On top of a small GPS-guided quadcopter, a 43 mm square opening with 6.5 mm corner radii needs a lid, 20,000 a year. The opening is cut in a dome of 120 mm radius whose top is at z 50 over the centre, and the lid also holds an 18 x 18 x 2 mm GPS antenna centrally, its upper face at z 49, with a clear radio view of the sky. Propeller tips pass at about z 53 from 28 mm out on the diagonals, the lid must come off for service, and it should keep hold of the 5 g receiver in a 1 m drop.

Metal or a carbon-filled plastic would blind the antenna, so the lid is plain ABS, moulded. It is a 1.2 mm skin on the dome's own curve, 49 mm square. That gives a 3 mm border round the opening for tape, which holds it down and still peels off.

The top reaches z 51.2 in the middle but has fallen to about z 48 where the blades begin, so they clear it by some 5 mm. Its edges are rounded by 0.5 mm.

Below, a lip 42.8 mm square and 1 mm thick drops into the opening with about 0.1 mm a side, so the lid centres itself. A ring 15 mm across ends at z 49 and sets the antenna's height. Four ribs stand 0.15 mm outside the antenna and overlap its edge by 1.4 mm, so the tape on it doesn't have to hold it sideways.

CAD program (CadQuery, mm):

```python
"""Top cover."""

import math
import cadquery as cq

SEAM = 33
UPPER_APEX, UPPER_RADIUS = 50, 120  # a spherical dome
DRAFT = 0.6
RIB = 1
COVER, COVER_CORNER, COVER_T, COVER_EDGE = 49, 9.5, 1.2, 0.5
OPENING, OPENING_CORNER = 43, 6.5
GPS_TOP = 49
GPS_PATCH = 18


def tan(degrees):
    return math.tan(math.radians(degrees))


def turned(*points):
    """The outline (r, z) revolved about Z."""
    return cq.Workplane("XZ").polyline(points).close().revolve(360, (0, 0, 0), (0, 1, 0))


def post(d, tip, root, draft=DRAFT):
    """A drafted boss or pin: d across at the height of its tip, wider toward its root."""
    return turned((0, tip), (d / 2, tip), (d / 2 + abs(root - tip) * tan(draft), root), (0, root))


def prism(x, y, tip, root, corner=0, draft=DRAFT):
    """A drafted rib or block: x by y at the height of its tip, wider toward its root."""
    sections = []
    for z, grow in ((tip, 0), (root, abs(root - tip) * tan(draft))):
        section = cq.Sketch().rect(x + 2 * grow, y + 2 * grow)
        if corner:
            section = section.vertices().fillet(corner + grow)
        sections.append(section.moved(cq.Location(cq.Vector(0, 0, z))))
    return cq.Workplane("XY").placeSketch(*sections).loft(ruled=True)


def ball(inset=0):
    """The whole sphere that the dome is the cap of."""
    return cq.Workplane("XZ", origin=(0, 0, UPPER_APEX - UPPER_RADIUS)).sphere(UPPER_RADIUS - inset)


# lip, and the seat of the GPS receiver
rim = OPENING - 0.2
rib = prism(RIB, 6, GPS_TOP - 1.4, UPPER_APEX + 2).val()
ribs = (
    cq.Workplane("XY")
    .polarArray(GPS_PATCH / 2 + 0.15 + RIB / 2, 0, 360, 4)
    .eachpoint(lambda loc: rib.moved(loc))
)
inside = (
    prism(rim, rim, UPPER_APEX - 4.2, UPPER_APEX + 2, OPENING_CORNER)
    .cut(prism(rim - 2 * RIB, rim - 2 * RIB, UPPER_APEX + 3, UPPER_APEX - 5, OPENING_CORNER - RIB))
    .union(post(GPS_PATCH - 3, GPS_TOP, UPPER_APEX + 2))
    .cut(post(GPS_PATCH - 3 - 2 * RIB, UPPER_APEX + 3, GPS_TOP - 1))
    .union(ribs)
    .intersect(ball(-COVER_T / 2))
)

result = (
    cq.Workplane("XY", origin=(0, 0, SEAM + 5))
    .box(COVER, COVER, UPPER_APEX - SEAM, centered=(True, True, False))
    .edges("|Z")
    .fillet(COVER_CORNER)
    .intersect(ball(-COVER_T))
    .faces("%SPHERE")
    .edges()
    .fillet(COVER_EDGE)
    .cut(ball())
    .union(inside)
)
```
